On a quadcopter's battery tray, the fixed half of the main power plug needs a support that lets a gloved hand push the battery's half home. Take the plane where the halves meet as x = 0, with x outwards, and the tray's top as z = 0. The fixed half is 27 mm wide and 13 mm high, lies from x = 0 to 20 and has its axis at z = 29. On one of its narrow sides, both corners are bevelled by 3.9 mm. The battery's half comes from the inside and covers x = −14 to 0. The 2 mm tray ends at x = −8 and has two 3.4 mm holes at x = −18, 8 mm to each side of the middle. Leg clamps leave 45 mm of free width. Plugging in pushes outwards with up to 100 N. 100 a year are needed, for outdoor use.

The socket hangs beyond the tray's edge, so the holder is a foot with a sloping arm. Printed PA12 suits this shape at 100 a year, and it insulates beside a live plug.

The foot is 15 mm long, 31 mm wide and only 9 mm high. That leaves 13.5 mm for fingers under the inner end of the battery's plug. Two 2.3 mm pilot holes, 9 mm deep, take tapping screws through the tray.

The arm rises to a shelf at z = 22.5, right under the socket. Two rails, 3 mm high, place it for bonding. One stands 0.2 mm clear of the socket's square side. The other faces the lower bevel and is 1.1 mm clear at its top, so the socket is held against the first rail while the bond sets. Where it leaves the foot, the arm is 9.4 mm thick and 31 mm wide. A push of 100 N, acting some 24 mm above that section, bends it with about 5 MPa, which printed nylon carries easily.

CAD program (build123d, mm):

```python
"""Plug holder."""

import math
from build123d import *

TRAY_Z = 248
MAIN_PLUG_X = 150
MAIN_PLUG_Z = 277
QS8 = (27, 13)
HOLDER_FOOT_SCREWS = [(132, -8), (132, 8)]
ABOVE = (Align.CENTER, Align.CENTER, Align.MIN)
CUT = Mode.SUBTRACT


def outline(corners):
    """A closed outline through corners (x, y) or (x, y, radius)."""
    points = [Vector(c[0], c[1]) for c in corners]
    bends = []
    for k, corner in enumerate(corners):
        here, radius = points[k], corner[2] if len(corner) > 2 else 0
        back, on = (points[k - 1] - here).normalized(), (points[(k + 1) % len(points)] - here).normalized()
        half = math.acos(max(-1, min(1, back.dot(on)))) / 2
        run = radius / math.tan(half)
        crown = here + (back + on).normalized() * (radius / math.sin(half) - radius) if radius else None
        bends.append((here + back * run, crown, here + on * run))
    with BuildSketch() as sketch:
        with BuildLine():
            for k, (start, crown, end) in enumerate(bends):
                if (bends[k - 1][2] - start).length > 1e-6:
                    Line(bends[k - 1][2], start)
                if crown is not None:
                    ThreePointArc(start, crown, end)
        make_face()
    face = sketch.sketch.face()
    return face if face.normal_at().Z > 0 else -face


low = MAIN_PLUG_Z - QS8[1] / 2 - TRAY_Z
with BuildPart() as holder:
    extrude(Plane.XZ * outline([(-23, 0), (-8, 0), (14, low - 3), (14, low), (0, low), (-12, 9), (-23, 9)]), QS8[0] / 2 + 2, both=True)
    with Locations((7, QS8[0] / 2 + 1.1, low), (7, -QS8[0] / 2 - 1.1, low)):
        Box(14, 1.8, 3, align=ABOVE)
    with Locations(*[(x - MAIN_PLUG_X, y) for x, y in HOLDER_FOOT_SCREWS]):
        Cylinder(1.15, 9, align=ABOVE, mode=CUT)

result = holder.part
```
